A visible cover for a slide switch on the sloping side of a small tower. Datum: centre of the plate's back, x level, y up the slope, z outward. Sizes in mm.

- Panel: flat, 27.8 wide at the foot, 23.9 at the top, 23.5 tall. The switch's cut-out in it, 23.3 × 7.3 and centred on the datum, runs on down to y -5.7 over a width of 15.3. It should be hidden.
- Slider: 4.6 × 3.8, standing 3.3 above the panel. It travels 5 in x, from -2.5 to +2.5, and must stay easy to push.
- Two screw heads hold the switch at x ±9.5: 3.2 across, 1.2 proud of the panel.
- The plate carries no load beyond a finger's touch, and nothing may gum up the slider.
- It should look like a riveted orange plate.
- 50 a year, indoors.

With no load and no heat, orange PLA is enough, and it needs no paint. The plate prints face up in 0.1 mm layers, because the face is what people see.

It follows the panel's taper, 28.5 mm narrowing to 24.5 mm and 23 mm tall, and covers the cut-out. The slot is 10.5 by 4.5 mm. The slider sweeps 9.6 by 3.8 mm, so it has 0.45 mm at each end and 0.35 mm above and below. At 2 mm thick, the plate leaves the slider 1.3 mm proud for a fingertip.

Two round pockets in the back, 1.3 mm deep, sit over the screw heads and centre the plate, so it needs no pins of its own. Glue goes into two shallow beds above and below the switch, about 8 mm from the slot's middle, away from the slider. Four small studs at the corners pass for rivets.

The model, in CadQuery:

```python
"""Switch plate."""

import cadquery as cq

PUSH = 0.1
SWITCH_SCREW = (1.7, 6, 3.2, 1.4)
PLATE_LOW, PLATE_HIGH, PLATE_H, PLATE_T, STUD_D, STUD_IN = 28.5, 24.5, 23, 2, 2.4, 2.2
SLOT_W = 10.5
SLOT_H = 4.5
EAR_HOLES = 19
SWITCH_SUNK = 0.2
GLUE_L = 16
GLUE_W = 2.5
GLUE_H = 0.3
GLUE_AT = 8.3

low, high, half = PLATE_LOW / 2, PLATE_HIGH / 2, PLATE_H / 2
slot = cq.Workplane("XY").rect(SLOT_W, SLOT_H).extrude(PLATE_T).edges("|Z").fillet(0.3)
plate = (
    cq.Workplane("XY")
    .polyline([(-low, -half), (low, -half), (high, half), (-high, half)])
    .close()
    .extrude(PLATE_T)
    .edges("|Z")
    .fillet(0.8)
    .cut(slot)
)

# four studs like rivet heads
stud = cq.Solid.makeCone(STUD_D / 2, STUD_D / 2 - 0.4, 0.6)
studs = (
    cq.Workplane("XY", origin=(0, 0, PLATE_T))
    .pushPoints([(side * (across - STUD_IN), way * (half - STUD_IN + 0.3)) for side in (-1, 1) for across, way in ((low, -1), (high, 1))])
    .eachpoint(lambda loc: stud.moved(loc), True)
)
plate = plate.union(studs)

# two pockets that centre it on the heads of the switch's screws, and two beds that keep the glue from the slider
pockets = (
    cq.Workplane("XY")
    .pushPoints([(-EAR_HOLES / 2, 0), (EAR_HOLES / 2, 0)])
    .circle(SWITCH_SCREW[2] / 2 + PUSH)
    .extrude(SWITCH_SCREW[3] - SWITCH_SUNK + 0.1)
)
beds = (
    cq.Workplane("XY")
    .pushPoints([(0, -GLUE_AT), (0, GLUE_AT)])
    .rect(GLUE_L, GLUE_W)
    .extrude(GLUE_H)
)

result = plate.cut(pockets).cut(beds)
```
